Carrier for all fittings of an indoor rack power strip; 20,000 a year. Datum: x from mid-width, y rearward from the front, z up from the underside.

Fittings on z 21.2: snap-in banks 145.4x33.4 at x -138.5, 47.5; outlet 28.8x36, corners 5.3, at 170.5; inlet cut-out 25x33, corners 3, at 203; breaker necks Ø11, flat 4.5 below centre, at -45.5, 140.5; 2.3-square rivet necks, tails rolled over to Ø3.4 on a horn behind the face, at -216, -61, -30, 125. Snap gap 1.35.

Cover's inside: x ±218.5, y 57.5, z 42.4; its Ø3x4 pins: x ±68, ±204, y 7.

M3 screw places: back, x ±65, ±195, z 9; left end, y/z 34/21.7, 49/14.2, 41.5/36.7, 19/29.2, 26.5/6.7; right end inverted about z 21.7. Each end's rack ear takes the first and one of the other four, so that it can be turned by quarters. M4 earth stud: x 108, y 42.

While they are pushed on, wires stand out rearward behind breakers and single outlet, down to z 6; the cover then shuts the back. Plugs push 150 N, pull 60 N.

The snaps' 1.35 mm gap takes 1 mm sheet with powder on both sides, so I use steel DC01, blanked, pierced and folded.

Face, floor, a 12 mm top lip and a 15 mm rear lip are one strip. The top lip carries the cover and has 6 x 3.6 mm slots for its pins, which steady the face against plug forces. The rear lip takes the back screws. Inner end walls take the side screws and stand 0.3 mm inside the cover, which leaves room for coating. They start 14 mm behind the face, so that the horn for the rivet tail at x -216 gets in ahead of the left one.

The windows for the banks and the single outlet have 0.4 mm of play, and 0.8 mm along the banks. Sheet this thin holds too little thread, so the M3 places are 4.2 mm holes for clinch nuts. Three notches, 16 mm wide, cut the rear lip down to z 5 where the low wires stand out while they are pushed on.

The model, in FreeCAD:

```python
"""Chassis. Face, bottom, two lips and two inner end walls."""

import math

import FreeCAD as App
import Part
from FreeCAD import Vector

WIDTH, DEPTH, HEIGHT = 439, 58.5, 43.4
SHEET, BEND_R, RELIEF = 1, 0.5, 1.5
HALF, FACE_H = SHEET / 2, HEIGHT - SHEET
MID = FACE_H / 2  # centre line of all that the face carries
CORNER = 1.8
LIP, REAR_LIP = 12, 15
PINS_X = (-204, -68, 68, 204)
PIN_Y = 7
PIN_SLOT = (6, 3.6)
END_X, END_Y, END_H = WIDTH / 2 - SHEET - 0.3, (14, 55), 41.5  # inner end walls
FLOOR_X = END_X - SHEET - BEND_R - HALF
CLINCH_HOLE = 4.2
BACK_SCREWS = [(x, 9) for x in (-195, -65, 65, 195)]
STUD = 4
STUD_AT = (108, 42)
EAR_SCREWS = [(34, 0), (49, -7.5)]  # y, and z from HEIGHT / 2 on the left end; the rear one keeps clear of the rack ear's bend
(EAR_Y, EAR_Z), (REAR_Y, REAR_Z) = EAR_SCREWS
DY, DZ = REAR_Y - EAR_Y, REAR_Z - EAR_Z
EAR_TURNS = [(EAR_Y + y, EAR_Z + z) for y, z in ((-DZ, DY), (-DY, -DZ), (DZ, -DY))]
END_HOLES = EAR_SCREWS + EAR_TURNS
WALL = 1.2
WINDOW_PLAY = 0.4  # twice that along a bank
BANKS_X = (-138.5, 47.5)
PITCH = 24
WAYS = 6
C13_GROOVE = (23, 31, 6.5, 5)
BANK_BODY = ((WAYS - 1) * PITCH + C13_GROOVE[0] + 2 * WALL, C13_GROOVE[1] + 2 * WALL, 1)
C19_X, INLET_X = 170.5, 203
C19_GROOVE = (26.4, 34.4, 4.5)
C19_END_WALL = 0.8  # thin, so that the window keeps off the bends of the face
C19_BODY = (C19_GROOVE[0] + 2 * WALL, C19_GROOVE[1] + 2 * C19_END_WALL, C19_GROOVE[2] + C19_END_WALL)
INLET_WINDOW = (25, 33, 3)
BREAKER_OFF = 93
BREAKERS_X = [x + BREAKER_OFF for x in BANKS_X]
NECK = 11
NECK_FLAT = 4.5
NECK_PLAY = 0.3
NOTCHES_X, NOTCH_W, NOTCH_Z, NOTCH_R = [*BREAKERS_X, C19_X], 16, 5, 2
EYE_OFF = 77.5
EYE_SEAT = (2.3, 2.3, 0.3)  # the rivet's square neck fills this seat, so that it cannot turn
EYES_X = [x + side * EYE_OFF for x in BANKS_X for side in (-1, 1)]
WINDOWS = [*[(x, BANK_BODY[0] + 2 * WINDOW_PLAY, BANK_BODY[1] + WINDOW_PLAY, BANK_BODY[2]) for x in BANKS_X],
           (C19_X, C19_BODY[0] + WINDOW_PLAY, C19_BODY[1] + WINDOW_PLAY, C19_BODY[2]), (INLET_X, *INLET_WINDOW)]
X, Y, Z = Vector(1, 0, 0), Vector(0, 1, 0), Vector(0, 0, 1)


def rounded(box, axis, radius, below=math.inf):
    """A box with its edges along an axis filleted, if they lie below a height."""
    edges = [
        edge for edge in box.Edges
        if abs(edge.tangentAt(edge.FirstParameter).dot(axis)) > 0.5 and edge.CenterOfMass.z < below
    ]
    return box.makeFillet(radius, edges)


def window(x, width, height, radius):
    """A rounded opening through the face."""
    box = Part.makeBox(width, SHEET, height, Vector(x - width / 2, 0, MID - height / 2))
    return rounded(box, Y, radius)


def neck_opening(x, play=0):
    """A round opening through the face, with a flat at the bottom."""
    radius, flat = (NECK + play) / 2, NECK_FLAT + play / 2
    half_flat = math.sqrt(radius**2 - flat**2)
    left = Vector(x - half_flat, 0, MID - flat)
    right = Vector(x + half_flat, 0, MID - flat)
    arc = Part.Arc(left, Vector(x, 0, MID + radius), right).toShape()
    wire = Part.Wire([arc, Part.makeLine(right, left)])
    return Part.Face(wire).extrude(Y * SHEET)


def pin_slot(x, length, width):
    """A slot through the top lip, along the face."""
    radius, half = width / 2, (length - width) / 2
    z = FACE_H - SHEET
    a = Vector(x - half, PIN_Y - radius, z)
    b = Vector(x + half, PIN_Y - radius, z)
    c = Vector(x + half, PIN_Y + radius, z)
    d = Vector(x - half, PIN_Y + radius, z)
    wire = Part.Wire([
        Part.makeLine(a, b),
        Part.Arc(b, Vector(x + half + radius, PIN_Y, z), c).toShape(),
        Part.makeLine(c, d),
        Part.Arc(d, Vector(x - half - radius, PIN_Y, z), a).toShape(),
    ])
    return Part.Face(wire).extrude(Z * SHEET)


# face, bottom and lips
inside = rounded(
    Part.makeBox(WIDTH, DEPTH - 3 * SHEET, FACE_H - 2 * SHEET, Vector(-WIDTH / 2, SHEET, SHEET)),
    X, BEND_R,
)
opening = Part.makeBox(WIDTH, DEPTH, HEIGHT, Vector(-WIDTH / 2, LIP, REAR_LIP))
chassis = rounded(
    Part.makeBox(WIDTH, DEPTH - SHEET, FACE_H, Vector(-WIDTH / 2, 0, 0)),
    X, BEND_R + SHEET,
)
chassis = chassis.cut(inside).cut(opening)

# corner reliefs
for place in ((WIDTH / 2 - CORNER, 0, FACE_H - CORNER), (FLOOR_X, END_Y[0] - RELIEF, 0)):
    relief = Part.makeBox(LIP, DEPTH, HEIGHT, Vector(*place))
    chassis = chassis.cut(relief).cut(relief.mirror(Vector(0, 0, 0), X))

# inner end walls
between = rounded(
    Part.makeBox(2 * (END_X - SHEET), END_Y[1] - END_Y[0], END_H, Vector(SHEET - END_X, END_Y[0], SHEET)),
    Y, BEND_R, below=MID,
)
ends = rounded(
    Part.makeBox(2 * END_X, END_Y[1] - END_Y[0], END_H, Vector(-END_X, END_Y[0], 0)),
    Y, BEND_R + SHEET, below=MID,
).cut(between)
chassis = chassis.fuse(ends).removeSplitter()

# openings in the face
for x, *size in WINDOWS:
    chassis = chassis.cut(window(x, *size))
for x in BREAKERS_X:
    chassis = chassis.cut(neck_opening(x, NECK_PLAY))
for x in EYES_X:
    chassis = chassis.cut(window(x, *EYE_SEAT))

# pin slots in the top lip
for x in PINS_X:
    chassis = chassis.cut(pin_slot(x, *PIN_SLOT))

# notches in the rear lip
for x in NOTCHES_X:
    notch = Part.makeBox(NOTCH_W, SHEET, REAR_LIP, Vector(x - NOTCH_W / 2, DEPTH - 2 * SHEET, NOTCH_Z))
    chassis = chassis.cut(rounded(notch, Y, NOTCH_R))

# clinch holes in the ends and the back
for side in (-1, 1):
    for y, z in END_HOLES:
        centre = Vector(side * END_X, y, HEIGHT / 2 - side * z)
        chassis = chassis.cut(Part.makeCylinder(CLINCH_HOLE / 2, SHEET, centre, X * -side))
for x, z in BACK_SCREWS:
    chassis = chassis.cut(Part.makeCylinder(CLINCH_HOLE / 2, SHEET, Vector(x, DEPTH - 2 * SHEET, z), Y))

# stud hole in the bottom
chassis = chassis.cut(Part.makeCylinder(STUD / 2, SHEET, Vector(*STUD_AT, 0)))

result = chassis
Part.show(result)
```
